Close the service opening beside each corner of a vehicle body. Measure across from the body's centreline, back from its end face, and up or down from the opening's mid-height.

- The end face is flat out to 940 mm. A chamfer then runs 60 mm out and 150 mm back to the side face, at 1,000 mm.
- The opening lies in the end face, from 380 to 860 mm, and is 90 mm high.
- The 5 mm walls have M5 threads 59 mm above and below mid-height: at 350, 620 and 890 mm on the end face, and 200 mm back on the side face.
- On the end face, keep at least 300 mm from the centreline. On all faces, stay within 71 mm below and 80 mm above mid-height, but on the chamfer only 70 mm above: a sensor's cable comes out of the wall there, 74 mm above mid-height. The nearest corner of a sensor hood stands 2.2 mm off the chamfer.

It sees dust, spatter and knocks from boots, but carries nothing. Two corners are left-handed and two right-handed. We need 48 a year.

The threads sit on two faces with a chamfer between, so the cover has to wrap the corner. I laser-cut it from 2 mm DC01 and bend it twice, by 68° and 22°. At 2 mm it only just passes under the hood's corner, with 0.2 mm left, so that corner may need easing after painting.

It is 138 mm high and overlaps the opening by 24 mm above and below, which leaves 10 mm of sheet outside each screw row. It starts 330 mm from the centreline and ends 212 mm back on the side.

The eight holes are 6.5 mm for M5 screws. That play takes up the error of two bends, which would otherwise push the side holes off their threads.

Everything is symmetrical about mid-height. Turned upside down, the same piece fits the opposite corner, so one drawing covers both hands. Paint protects the steel.

The model, in FreeCAD:

```python
"""Corner hatch."""

import math
import FreeCAD as App
import Part
from FreeCAD import Vector

CLEAR = {3: 3.4, 4: 4.5, 5: 5.5, 6: 6.6, 8: 9, 10: 11, 12: 13.5, 16: 17.5}
LENGTH = 3000
WIDTH = 2000
CORNER_X, CORNER_Y = 150, 60
SEAM_X = 1288
HATCH = 2
HATCH_H = 138
HATCH_Y = 330
HATCH_END_SCREWS, HATCH_SIDE_X, HATCH_ROWS = (350, 620, 890), 1300, (-59, 59)
END_LINE = [(WIDTH / 2 - CORNER_Y, 0), (WIDTH / 2, CORNER_X), (WIDTH / 2, LENGTH / 2 - SEAM_X)]


def edges_at(shape, points):
    """The edges whose middles lie at points."""
    return [e for e in shape.Edges if any(e.CenterOfMass.distanceToPoint(p) < 0.01 for p in points)]


# The sheet's inner and outer lines, with sharp bends
inner = [Vector(x, 0, -y) for x, y in [(HATCH_Y, 0), *END_LINE]]
turn = math.atan2(CORNER_X, CORNER_Y)
outer = [
    Vector(HATCH_Y, 0, HATCH),
    Vector(WIDTH / 2 - CORNER_Y + HATCH * math.tan(turn / 2), 0, HATCH),
    Vector(WIDTH / 2 + HATCH, 0, -CORNER_X + HATCH * math.tan((math.pi / 2 - turn) / 2)),
    Vector(WIDTH / 2 + HATCH, 0, SEAM_X - LENGTH / 2),
]
profile = Part.Face(Part.makePolygon(inner + outer[::-1] + inner[:1]))
hatch = profile.extrude(Vector(0, HATCH_H, 0)).translated(Vector(0, -HATCH_H / 2, 0))

# Inside bend radius is the sheet's thickness
hatch = hatch.makeFillet(HATCH, edges_at(hatch, inner[1:3]))
hatch = hatch.makeFillet(2 * HATCH, edges_at(hatch, outer[1:3]))

# Screw holes in the end and in the side's return
radius = (CLEAR[5] + 1) / 2
holes = []
for y in HATCH_ROWS:
    for x in HATCH_END_SCREWS:
        holes.append(Part.makeCylinder(radius, HATCH, Vector(x, y, 0)))
    side = Vector(WIDTH / 2, y, HATCH_SIDE_X - LENGTH / 2)
    holes.append(Part.makeCylinder(radius, HATCH, side, Vector(1, 0, 0)))

result = hatch.cut(holes)
Part.show(result)
```
